Each leg of a straddling field machine steers in a bearing. This part holds the bearing's outer ring and closes the sliding head from below. Datum: steering axis and the part's top face.

- Bearing: 160 x 295 x 35 mm, twelve M10 x 40 screws on a 270 mm circle, the first at 15°. It may stand 23 mm above the top face; its inner ring turns.
- Side plates, 300 mm apart, are screwed on by M16 at x = -156, 0 and 156, 26 mm below the top.
- Two sliding pads on top at x = ±165, with M8 screws from below at y = ±40.
- Four M5 cover posts on a 330 mm circle, at 45°.
- A 204 mm pin rises through the middle from a turning plate 42 mm below the top, with a 14 mm weld bead round its foot.
- Worst load: 15.5 kN upright with 15.4 kN·m of tilt.
- Wet, dirty surroundings. 16 a year.

Tilt rules here. With the upright load it pulls the worst ring screw with 4 × 15.4 / (12 × 0.27) + 15.5 / 12 = 20 kN, so the M10 threads go right through, and the screws engage about 16 mm.

I start from S355 flat bar, 360 × 300 × 40 mm, which leaves 2 mm over the turning plate. It is milled from both sides. The bearing seat is 12 mm deep and ground to H7, so the ring is centred by its rim and not by its screws. A relief 2 mm deeper, 243 mm across, keeps the inner ring from rubbing.

The bore is 212 mm, 4 mm clear of the pin all round. Its lower edge is bevelled by 14 mm to pass the weld bead, also with 4 mm to spare.

With the plates 300 mm apart, the seat's wall runs out to 2.5 mm at each side; the plates stand against it there. The M16 threads are 24 mm deep and end short of the bore.

The part in OpenSCAD (millimetres):

```openscad
// Head base.

$fn = 96;
eps = 0.01;

PITCH = [[3, 0.5], [4, 0.7], [5, 0.8], [6, 1], [8, 1.25], [10, 1.5], [12, 1.75], [14, 2], [16, 2]];
CLEAR = [[3, 3.4], [4, 4.5], [5, 5.5], [6, 6.6], [8, 9], [10, 11], [12, 13.5], [14, 15.5], [16, 17.5]];
HEAD_W = 360;
HEAD_GAP = 300;
HEAD_BOLT_X = [-156, 0, 156];
HEAD_BOLT_Z = 1444;
HEAD_BOLT_DEPTH = 24;
BASE_Z = [1430, 1470];
BASE_T = BASE_Z[1] - BASE_Z[0];
LOAD_PAD_X = 165;
LOAD_PAD_SCREW_Y = 40;
SLEW_D = 295;
SLEW_OUTER = ring_of(270, 12, 15);
SLEW_SEAT = 12;            // depth of the seat
SLEW_RELIEF = [243, 14];   // diameter and depth of the relief
BASE_BORE = 212;
SLEW_SEAT_D = SLEW_D + 0.03;
KINGPIN_WELD = 14;
COVER_POSTS = ring_of(330, 4, 45);

function ring_of(diameter, count, start = 0) =
    [for (k = [0 : count - 1])
        diameter / 2 * [cos(start + k * 360 / count), sin(start + k * 360 / count)]];

function corners(x, y) = [for (i = [1, -1], j = [1, -1]) [i * x, j * y]];

// How deep a blind hole is drilled for a thread of this depth.
function blind_depth(m, depth) = depth + 3 * lookup(m, PITCH);

// A hole that starts at the origin and goes down.
module drill(d, depth) {
    translate([0, 0, -depth])
        cylinder(d = d, h = depth + eps);
}

// Holes right through, along z.
module pierce(d, points) {
    for (p = points)
        translate([p[0], p[1], -BASE_T - eps])
            cylinder(d = d, h = BASE_T + 2 * eps);
}

module tap_blind(m, depth) {
    drill(m, depth);
    drill(m - lookup(m, PITCH), blind_depth(m, depth));
}

// Bore with its weld chamfer below, and the relief and seat above.
module slew_bore() {
    rotate_extrude($fn = 360)
        polygon([
            [0, -BASE_T - eps],
            [BASE_BORE / 2 + KINGPIN_WELD + eps, -BASE_T - eps],
            [BASE_BORE / 2, -BASE_T + KINGPIN_WELD],
            [BASE_BORE / 2, -SLEW_RELIEF[1]],
            [SLEW_RELIEF[0] / 2, -SLEW_RELIEF[1]],
            [SLEW_RELIEF[0] / 2, -SLEW_SEAT],
            [SLEW_SEAT_D / 2, -SLEW_SEAT],
            [SLEW_SEAT_D / 2, eps],
            [0, eps]
        ]);
}

// its top lies at z = 0
difference() {
    translate([-HEAD_W / 2, -HEAD_GAP / 2, -BASE_T])
        cube([HEAD_W, HEAD_GAP, BASE_T]);

    slew_bore();
    pierce(10, SLEW_OUTER);
    for (p = COVER_POSTS)
        translate(p)
            tap_blind(5, 12);
    pierce(lookup(8, CLEAR), corners(LOAD_PAD_X, LOAD_PAD_SCREW_Y));
    for (s = [1, -1], x = HEAD_BOLT_X)
        translate([x, s * HEAD_GAP / 2, HEAD_BOLT_Z - BASE_Z[1]])
            rotate([-s * 90, 0, 0])
                tap_blind(16, HEAD_BOLT_DEPTH);
}
```
